A drone's video transmitter, 30.5 wide, 32.5 long and 14.5 mm high, gives off up to 12 W and has to sit firmly in the nose, yet come out without tools once the screwed top plate over it is off. From the point of the deck under its centre, four 2.2 mm tapping screws come up at (±13, ±25.5) mm, and cooling air enters from both sides between 6 and 15.5 mm above the deck. On the middle line, 15 mm aft of that point, an M3 lock nut 4 mm high stands on the deck, and the stud in it ends 5 mm above the deck. The unit's USB socket is on its left side, from 0.5 mm ahead of centre to 8.5 mm aft. Ahead, two side frames begin 12 mm from the middle line; their rear edges rise from the deck 39 mm ahead of centre to 16 mm height, then slope back to 28 mm ahead at 24 mm, and the gaps behind them should be closed. 600 a year.

Clips, corner walls and closing pieces in one part would need a complicated mould, and 600 a year don't pay for it. I print it in PA12, which is springy enough for clips.

The floor is 6 mm thick for two reasons: it lifts the unit to where the side air comes in, and it gives the tapping screws depth. A large opening in it lets air reach the underside and leaves room for the lock nut, whose stud ends 1 mm below the unit. Only the corners have walls, 8 mm high with 0.25 mm of clearance a side, so most of each flank stays in the draught.

Two clips hold the unit down. Each is a 1.5 mm thick strip up the full height with a hook that reaches 0.6 mm over the top edge, and a thumb bends it outward. They stand 2 to 9 mm ahead of centre, clear of the USB socket. Two upright cheeks, 2 mm thick, follow the side frames' rear edges about 0.5 mm behind them and close the gaps.

The model, in CadQuery:

```python
"""Video cradle. The origin is on the deck under the unit's centre; +x is left, +y aft."""

import cadquery as cq

PILOT_22 = 1.75
VIDEO_Y = -106.5
CRADLE_SCREWS = (26, 51)
CAGE_LEVELS = (10, 12, 16, 17.5)  # the side frames begin at the second, measured from the middle line; the others aren't used here
CRADLE_FLOOR = 6
SIDES = (1, -1)
VIDEO_SIZE = (30.5, 32.5, 14.5)


def rounded_block(length, width, height, r=3):
    """A block standing on the deck, its upright edges rounded to r."""
    return cq.Workplane("XY").box(length, width, height, centered=(True, True, False)).edges("|Z").fillet(r)


w, l, h = VIDEO_SIZE
part = rounded_block(w + 4.5, CRADLE_SCREWS[1] + 6, CRADLE_FLOOR).cut(rounded_block(w - 8, l + 8, CRADLE_FLOOR))

# corner walls
walls = (
    rounded_block(w + 4.5, l + 4.5, 8)
    .cut(rounded_block(w + 0.5, l + 0.5, 8))
    .cut(cq.Workplane("XY").rect(w - 8, 2 * l).extrude(8))
    .cut(cq.Workplane("XY").rect(2 * w, l - 10).extrude(8))
)
part = part.union(walls.translate((0, 0, CRADLE_FLOOR)))

clip = [(0.25, 0), (1.75, 0), (1.75, h + 3), (0.75, h + 3), (-0.6, h + 0.7), (-0.6, h + 0.2), (0.25, h + 0.2)]
for s in SIDES:  # two clips, clear of the unit's socket
    part = part.union(
        cq.Workplane("XZ", origin=(0, -2, 0))
        .polyline([(s * (w / 2 + x), CRADLE_FLOOR + z) for x, z in clip])
        .close()
        .extrude(7)
    )

for s in SIDES:  # cheeks that close the gaps behind the side frames; their corners' y counts from the aircraft's origin, 106.5 aft of the unit's centre
    part = part.union(
        cq.Workplane("YZ", origin=(s * CAGE_LEVELS[1], -VIDEO_Y, 0))
        .polyline([(-145, 0), (-145, 15.5), (-134, 23.5), (-133.5, 23.5), (-133.5, 0)])
        .close()
        .extrude(s * 2)
    )

part = part.cut(cq.Workplane("XY").rarray(*CRADLE_SCREWS, 2, 2).circle(PILOT_22 / 2).extrude(CRADLE_FLOOR))

result = part
```
